The tail panels of an unmanned aircraft slide off for transport. Each has two square spars, and each spar needs a receiver fixed in the fuselage. Distances run inboard from the panel's root.

1. Spar: 25.4 mm square, of carbon tube at the front and aluminium at the rear. It reaches 235 mm in.
2. An M6 bolt crosses spar and receiver at 25 mm and holds the panel on.
3. The front receiver is glued between two plywood frames 30.2 mm apart, the rear one to the face of a single frame. One piece should serve all four places.
4. A panel's full air load is about 750 N, acting 0.62 m outside the root. The front spar takes most of it.
5. No rattle in flight, yet the panel must slide out by hand.
6. 80 a year.

The frames call for a square outside of 30 mm with flat faces to glue. Stock 6061-T6 square tube of 30 x 2.5 mm gives exactly that, sawn to 244.5 mm, so the spar's end stays covered.

Its 25 mm bore is too small for a 25.4 mm spar. I broach it right through to 26 mm square with 1 mm corners, which leaves walls of 2 mm. The spar mustn't go in bare. Bare, it would want a bore of 25.7 mm to slide by hand. The cross bolt, in a 6.1 mm hole, pinches the walls onto the spar and takes up the play there, but at the spar's inner end, 210 mm further in, the 0.3 mm would stay and let the panel rock, against need 5. The carbon spar would also touch bare aluminium, which it corrodes wherever damp gets in. So I ask the spars' designer to wrap both spars in three layers of 0.1 mm glass cloth and epoxy over the 235 mm that go in. That brings them to about 26 mm, and they are sanded in their own receivers to about 25.95 mm square, until the panel just slides by hand. The play is then about 0.05 mm over the whole length, a close running fit. Some 0.27 mm of glass stays on each face; a 25.7 mm bore would leave only 0.12 mm, which sanding could cut through to the carbon. Until the spars are wrapped, need 5 is missed: a bare one has 0.6 mm of play in this bore, and the carbon one still corrodes it. So no panel is fitted before that. The nut is only run up snug, as a hard pull would crush the hollow spars.

The load bends the spar with 750 x 0.62, about 465 N·m. The receiver holds that as a couple between its mouth and its inner end. The long engagement keeps those forces low: over some 160 mm they come to about 3 kN.

CAD program (CadQuery, mm):

```python
"""Tail socket."""

import cadquery as cq

TAIL_SPAR = 25.4
TAIL_SOCKET = 30
TAIL_SOCKET_WALL = 2.5
TAIL_SOCKET_BORE = (TAIL_SPAR + 0.6, 1)  # broached, with room for the glass round the spar, which is sanded to a sliding fit: square, corner radius
TAIL_SOCKET_IN = 245
TAIL_BOLT = -25


def make_tail_socket():
    square, radius = TAIL_SOCKET_BORE
    bore = (
        cq.Workplane("YZ")
        .rect(square, square)
        .extrude(-TAIL_SOCKET_IN)
        .edges("|X")
        .fillet(radius)
    )
    bolt = (
        cq.Workplane("XY")
        .center(TAIL_BOLT, 0)
        .circle(6.1 / 2)
        .extrude(TAIL_SOCKET, both=True)
    )
    return (
        cq.Workplane("YZ")
        .workplane(offset=-TAIL_SOCKET_IN)
        .rect(TAIL_SOCKET, TAIL_SOCKET)
        .extrude(TAIL_SOCKET_IN - 0.5)
        .edges("|X")
        .fillet(TAIL_SOCKET_WALL + 0.5)
        .cut(bore)
        .cut(bolt)
    )


result = make_tail_socket()
```
